- Cross shaft that drives both belts of a stair climber. Positions are from the truck's middle.
- Gear: bore 18, from 103.5 to 139.5 on the right. Its teeth push sideways with 3.5 kN at 129.5.
- Each side: bearing of 17 bore at 141 to 155, a 5 mm spacer, belt pulley of 17 bore at 160 to 196, a 2 mm shim of 15 bore, end bearing of 15 bore at 198.5 to 205.5, then a shim and a 1 mm circlip from 206.1. A 1.5 mm shim of 17 bore lies between the gear and the right bearing.
- The left inner bearing must be able to slide 1 mm further in while the drive is fitted.
- Keys 32 mm long: 6 x 6 in the gear, 5 x 5 in the pulleys.
- Peak torque 86 N m, normally shared. One pulley takes it all, with 2.4 kN of belt pull, if the other belt hangs free.
- Belts may push sideways.
- 1,000 a year.

The worst section is the gear seat with its key slot, where an 18 mm shaft is cut to 14.5. The gear bends it with 3.5 kN x 18.5 x 277.5 / 296 mm = 61 N m. With all 86 N m of torque as well, the combined stress is about 320 MPa. A pulley seat, cut to 14, reaches about 300 under the belt's pull. Bright-drawn C45 yields at about 400, so it holds without heat treatment.

The shaft starts as 20 mm bar, 418 mm long, and only the ends are turned. The steps fall from 20 to 18, 17 and 15 on the right, and from 20 to 17 and 15 on the left, so every part slides on from its own end, and the shoulder at 103.5 locates the gear.

On the left, the inner shoulder stands at 140, 1 mm short of the bearing, which gives the bearing its travel.

A circlip groove near each tip lets the end bearings take the belts' side thrust. The three key slots lie at the same angle and are milled in one set-up.

CAD program (CadQuery, mm):

```python
"""Drive shaft. A circlip at each end takes a belt's side thrust."""

import cadquery as cq

SIDES = (1, -1)
LEAD = 0.5  # lead-in chamfers
RAIL_X = 178
PLUG_W = 41
PLUG_IN = RAIL_X - PLUG_W / 2
SHAFT_D = 20
GEAR_SEAT = 18
SEAT_D = 17
END_D = 15
SHAFT_END = 209
SHIM_T = 2
PULLEY_W = 36
END_PLAY, FLOAT = 0.5, 1  # the right bearings locate the shaft, and the left ones float on it
GEAR_SHIM, END_SHIM, CLIP_PLAY = 1.5, 0.5, 0.1  # each end's shim is picked from 0.1 to 1, so that its circlip goes in freely
INNER_BEARING = (17, 47, 14)
OUTER_BEARING = (15, 28, 7)
SEAT_FLOOR = 2.5
BEARING_X = PLUG_IN - SEAT_FLOOR - INNER_BEARING[2]
KEYS, KEY_L = {END_D: (5, 3, 2.3), SEAT_D: (5, 3, 2.3), GEAR_SEAT: (6, 3.5, 2.8)}, 32  # DIN 6885: width, depth in the shaft, depth in the hub
CLIP_GROOVE, CLIP_W = 14.3, 1.1  # DIN 471, 15 x 1
GEAR_L = 36
GEAR_X = BEARING_X - GEAR_SHIM - GEAR_L
PULLEY_OUT = RAIL_X + PULLEY_W / 2


def turned(profile):
    """Revolves a half section (radius, z) about Z."""
    return cq.Workplane("XZ").polyline(profile).close().revolve(360, (0, 0), (0, 1))


def key_seat(d, z):
    width, sink, _ = KEYS[d]
    return (
        cq.Workplane("YZ")
        .workplane(offset=d / 2 - sink)
        .center(0, z)
        .slot2D(KEY_L, width, 90)
        .extrude(sink + 1)
    )


END_BEARING_X = PULLEY_OUT + SHIM_T + END_PLAY
END_SHIM_X = END_BEARING_X + OUTER_BEARING[2]
CLIP_X = END_SHIM_X + END_SHIM + CLIP_PLAY
SHAFT_KEYS = [(SEAT_D, RAIL_X), (SEAT_D, -RAIL_X), (GEAR_SEAT, GEAR_X + GEAR_L / 2)]


def shaft_end(side):
    """One end's profile, from the tip to the middle. The left shoulders stand back, so that the left inner bearing can slide further in while the drive is fitted."""
    step = PULLEY_OUT - FLOAT * (side == -1)
    profile = [(END_D / 2 - LEAD, SHAFT_END), (END_D / 2, SHAFT_END - LEAD), (END_D / 2, step), (SEAT_D / 2 - LEAD, step), (SEAT_D / 2, step - LEAD)]
    if side == -1:
        return profile + [(SEAT_D / 2, BEARING_X - FLOAT), (SHAFT_D / 2, BEARING_X - FLOAT)]
    return profile + [(SEAT_D / 2, GEAR_X + GEAR_L), (GEAR_SEAT / 2, GEAR_X + GEAR_L - LEAD), (GEAR_SEAT / 2, GEAR_X), (SHAFT_D / 2, GEAR_X)]


shaft = turned([(0, SHAFT_END), *shaft_end(1), *((r, -z) for r, z in shaft_end(-1)[::-1]), (0, -SHAFT_END)])
for s in SIDES:
    groove = (
        cq.Workplane("XY", origin=(0, 0, s * CLIP_X))
        .circle((END_D + 1) / 2)
        .circle(CLIP_GROOVE / 2)
        .extrude(s * CLIP_W)
    )
    shaft = shaft.cut(groove)
for d, z in SHAFT_KEYS:
    shaft = shaft.cut(key_seat(d, z))

result = shaft
```
